- Carries air between two castings of a vacuum pump, through the oil box and past the cylinder blocks.
- Datum: the front casting's joint face, x = 0, on the line's own axis.
- Front socket: 9.6 mm bore, from x = 0 to 7. Behind it a non-return ball is held by a coil spring, 5.6 mm outside and 4.7 inside, which rests on the line's end.
- Rear socket: 9.6 mm bore, from x = -160 to -166, leading to a 4.5 mm passage.
- Both sockets are chamfered at the mouth, to 10.6 mm, at 30° to the axis.
- The castings are bolted up with the line already in place. Their joint faces must close fully, and the sockets may be slightly out of line.
- Inside: vacuum or air. Outside: oil and gas at up to 0.5 bar gauge. Neither end may leak.
- Cylinder blocks pass 7 mm from the axis.
- Yearly need: 3,000.

The line must seal in two sockets that belong to different castings, without holding those castings apart. A straight tube with an O-ring at each end does that, and it pushes in blind.

I saw it from 304 stainless tube, 9.5 mm outside with a 2.5 mm wall, then turn the ends. The bore of 4.5 mm matches the passage behind it. Pressure alone would need far less wall, but the O-ring grooves go down to 7.2 mm and still leave 1.3 mm. The thick wall also gives the ball's spring a full face to rest on.

From socket floor to socket floor is 173 mm. The line is 172.5, so 0.5 mm of end play lets the joint faces close.

Each end is turned to 9.35 mm over 8 mm, longer than either socket is deep. That leaves 0.12 mm all round for sockets out of line. A ring of 1.5 mm cord is squeezed to 1.2, and chamfers lead the ends in.

The model, in CadQuery:

```python
"""Ballast line."""

import cadquery as cq

INCH = 25.4
LINE_D = 3 / 8 * INCH
LINE_SOCKET = 7
HV_L = 80
HV_WALL = 20
LV_L = 40
LV_WALL = 20
HV_END = -HV_WALL - HV_L
LV_FLOOR = HV_END - LV_WALL
LV_END = LV_FLOOR - LV_L

LINE_FROM, LINE_TO, LINE_BORE, LINE_GROOVE = LV_END - 6, LINE_SOCKET - 0.5, LINE_D - 2 * 2.5, (7.2, 2)  # with end play, so that the castings' joint faces close
LINE_RINGS, LINE_END_D = (LINE_FROM + 3, LINE_TO - 3), 9.35
LINE_ENDS = [[(x, LINE_END_D / 2 - 0.4), (x + way * 0.7, LINE_END_D / 2), (x + way * 8, LINE_END_D / 2), (x + way * 8.3, LINE_D / 2)] for x, way in ((LINE_FROM, 1), (LINE_TO, -1))]

line = (
    cq.Workplane("XY")
    .polyline([(LINE_FROM, LINE_BORE / 2), *LINE_ENDS[0], *LINE_ENDS[1][::-1], (LINE_TO, LINE_BORE / 2)])
    .close()
    .revolve(360, (0, 0, 0), (1, 0, 0))
)
for x in LINE_RINGS:
    groove = (
        cq.Workplane("YZ", origin=(x - LINE_GROOVE[1] / 2, 0, 0))
        .circle(12 / 2)
        .circle(LINE_GROOVE[0] / 2)
        .extrude(LINE_GROOVE[1])
    )
    line = line.cut(groove)

result = line
```
